Please design the rod that links thumb button and piston in a 500 µL glass syringe. Datum is the floor of the button's seat.

The seat is 3 mm across and 3 mm deep. Below it is an M2.5 thread, tapped 5.8 mm deep. The piston is soft PTFE, 4.4 mm long, and its rear edge is at 92.4. That edge is a thin lip which must not be loaded. Inside it a 2.5 mm recess goes 0.8 mm deep, to a floor with a plain blind hole, 1.8 mm across and 2.2 mm deep. The piston may not shift or come off under a 5 N pull.

The rod runs in a 3.26 mm glass bore without scraping it, and air must pass. A push of 40 N may come at full draw, when the button's end is 80 mm behind the glass. Solvent films reach the rod: alcohols, acetonitrile, hexane. 3,000 a year.

Buckling, solvents and a soft piston set the design. Ground bar of 316, 2.9 mm in diameter, is straight as bought, so only its ends are turned. It leaves 0.18 mm a side in the bore for air. As an 80 mm cantilever it buckles at about 260 N, against 40 N.

In front, the full diameter ends at 92.3, 0.1 mm short of the lip. A 2.4 mm boss goes on through the recess and bears on its floor. A pin 1.82 mm across and 2.2 mm long fills the blind hole and bears on its end, so boss and pin share the push.

PTFE can't be glued or threaded reliably, so the pin carries two barbs 1.9 mm across, 0.1 over the hole. Their ramps face forwards, so the piston goes on and resists coming off. The hold is estimated at 20 N and needs a test.

Behind, an M2.5 stud 5 mm long has a 1.4 mm relief, so the shoulder seats fully.

The part in build123d (millimetres):

```python
"""Plunger rod."""

from build123d import *

GLASS_L = 92.5
SPIGOT_L = 6.5
FLOOR_T = 1.5
BUTTON_H = 12.5
ROD_D, ROD_GAP = 2.9, 6.3
SEAT_L = 3
STUD_D = 2.5
STUD_L = 5
RELIEF_D = 1.8
RELIEF_L = 1.4
TIP_L = 4.4
RECESS_L = 0.8
BOSS_D, LIP_GAP = 2.4, 0.1  # the boss bears on the floor of the piston's recess; the full diameter stops short of the lip
TIP_HOLE, PIN_L = 1.8, 2.2  # plain and blind; the pin bears on its floor
PIN_D, BARB_D = TIP_HOLE + 0.02, TIP_HOLE + 0.1  # the barbs bite into the hole
BARBS, BARB_LAND, BARB_RAMP, PIN_NOSE = (0.5, 1.5), 0.25, 0.25, 1.5  # from the rod's boss
FLANGE_Z = BUTTON_H + ROD_GAP
GLASS_Z = FLANGE_Z + FLOOR_T
ZERO_Z = GLASS_Z + GLASS_L - SPIGOT_L
ROD_Z = BUTTON_H - SEAT_L
ROD_L = ZERO_Z - TIP_L - LIP_GAP - ROD_Z
PIN_Z = ROD_L + LIP_GAP + RECESS_L

edge, top = (STUD_D - RELIEF_D) / 2, PIN_Z + PIN_L
barbs = [(d / 2, PIN_Z + back + z) for back in BARBS for d, z in (
    (PIN_D, 0), (BARB_D, 0), (BARB_D, BARB_LAND), (PIN_D, BARB_LAND + BARB_RAMP))]
with BuildPart() as rod:
    with BuildSketch(Plane.XZ):
        Polygon((0, -STUD_L), (RELIEF_D / 2, -STUD_L), (STUD_D / 2, edge - STUD_L), (STUD_D / 2, -RELIEF_L),
                (RELIEF_D / 2, -RELIEF_L), (RELIEF_D / 2, 0), (ROD_D / 2, 0), (ROD_D / 2, ROD_L), (BOSS_D / 2, ROD_L),
                (BOSS_D / 2, PIN_Z), (PIN_D / 2, PIN_Z), *barbs[:-1], (PIN_NOSE / 2, top), (0, top), align=None)
    revolve(axis=Axis.Z)

result = rod.part
```
